This link takes the motion of a crank pin to the knee of a walking toy's leg, and is steadied by a rocker on the way. Distances run along the link from the crank pin.

- At 0 it turns on a flat wooden pin, 4.5 x 3 mm in section, with 3.4 mm between shoulder and head.
- At 33.5 and at 64.5, in line, it carries the elbow pin and the knee pin. Their tenons are 3.1 x 3 mm and 2.8 mm long, and other links turn on these pins.
- Board behind and in front passes 0.15 mm away, so both faces must be flat.
- Another rocker's end passes by: stay within 8 mm of the line through the pins.
- If the leg is blocked, the crank pin pushes across the link with up to 27 N, held at elbow and knee. The elbow pin then breaks.
- 16,000 a year; 45 turns a minute, indoors.

Three holes in line, flat faces and little room on either side lead to a straight bar with round ends. It is laser-cut from 3 mm MDF, which leaves 0.4 mm of end play on the crank pin.

The bar is 12.5 mm wide, or 6.25 from the centre line, inside the limit of 8. The highest bending is at the elbow: 27 N x 33.5 mm = 905 N mm. The section there, less its square hole, has a modulus of 77 mm³, so the stress is 12 MPa, against about 23 for MDF.

The running hole is 5.8 mm. The pin's section is 5.4 mm across its corners, so it turns with 0.4 mm of play, and 3.35 mm of wood remains round the hole. The two tenon holes are 3.25 mm square: they take pins cut from board up to 3.2 mm thick, hold them against turning, and leave a thin gap for glue.

CAD program (FreeCAD, mm):

```python
"""Connecting link."""

import FreeCAD as App
import Part
from FreeCAD import Vector

BOARD = 3  # the thinnest stock MDF
BOARD_TOL = 0.2  # MDF to 6 mm is sold this much over or under its thickness (EN 622-1)
BOARD_FIT = BOARD_TOL + 0.05  # a square hole is this much over the board's thickness
SLOT = BOARD + BOARD_FIT
PIN_TO_ELBOW = 33.5
ELBOW_TO_KNEE = 31
LINK_W = 12.5
RUNNING_HOLE = 5.8  # 0.4 over the neck's diagonal


def board(outline, thickness=BOARD):
    """A piece cut from the board."""
    piece = Part.Face(outline).extrude(Vector(0, 0, thickness))
    return piece.translated(Vector(0, 0, -thickness / 2))


def link(length, running, square):
    """A round-ended bar from the origin along +x, with running holes and square holes for tenons."""
    r = LINK_W / 2
    outline = Part.Wire([
        Part.LineSegment(Vector(0, -r, 0), Vector(length, -r, 0)).toShape(),
        Part.Arc(Vector(length, -r, 0), Vector(length + r, 0, 0), Vector(length, r, 0)).toShape(),
        Part.LineSegment(Vector(length, r, 0), Vector(0, r, 0)).toShape(),
        Part.Arc(Vector(0, r, 0), Vector(-r, 0, 0), Vector(0, -r, 0)).toShape(),
    ])
    bar = board(outline)
    for x in running:
        bar = bar.cut(Part.makeCylinder(RUNNING_HOLE / 2, 2 * BOARD, Vector(x, 0, -BOARD)))
    for x in square:
        bar = bar.cut(Part.makeBox(SLOT, SLOT, 2 * BOARD, Vector(x - SLOT / 2, -SLOT / 2, -BOARD)))
    return bar


length = PIN_TO_ELBOW + ELBOW_TO_KNEE

result = link(length, running=[0], square=[PIN_TO_ELBOW, length])
Part.show(result)
```
